At each corner of a pallet lift, the platform hangs from a chain that runs outside it. Design the piece between platform and chain.

Datum: the end face of the platform's cross beam, at the middle of its top edge; y outward, z up. The beam is 100 x 100 tube, wall 5. Short steel lugs, 25 wide and 40 high, are welded to your outer face in pairs 52 apart. The pairs sit at z = 244 and, at two corners, also at z = 78. A pair's middle may lie 11 mm off the beam's.

The chain pulls upward at up to y = 99. If the platform hangs on two opposite corners, one chain carries 11 kN. At the top of travel a fixed stop, spanning y = -10 to 30, must meet your part at z = 280.

160 a year, painted.

The chain pulls beside the plate, so bending decides the thickness. With 19 mm plate the lever to its middle is 99 - 9.5 = 89.5 mm, and 11 kN gives 985 N m. A section of 100 x 19.05 then sees about 163 MPa in bending and 6 MPa in tension. S355 of this thickness yields at about 345 MPa, a factor of two. Plate of 12.7 mm would reach about 380 MPa and yield.

The plate is a plain strip, 100 wide and 380 high, laser-cut with 5 mm corners. It runs from z = -100 to 280. The lower part shuts the beam's end, so that all four walls of the tube carry the corner. The top edge meets the stop.

The width just holds the offset lugs, whose outer edge lies 49.5 mm from the middle. There are no holes, since everything is welded.

CAD program (OpenSCAD, mm):

```openscad
// Hanger plate. Shuts the cross beam's end, so that all four of its walls carry the corner.
//
// Drawn lying flat, with its origin at the brief's datum: y here is the brief's z (up), and z here is the brief's y (outward).

$fn = 96;

T19 = 19.05;
BEAM = 100;
PLATFORM_Z = 530;
HANGER_TOP = 810;
corner_r = 5;

rise = HANGER_TOP - PLATFORM_Z;

// Flat plate on z = 0, with its corners rounded to r.
module plate(t, points, r) {
    linear_extrude(height = t)
        offset(r = r)
            offset(delta = -r)
                polygon(points);
}

plate(T19, [[-BEAM / 2, -BEAM], [BEAM / 2, -BEAM], [BEAM / 2, rise], [-BEAM / 2, rise]], corner_r);
```
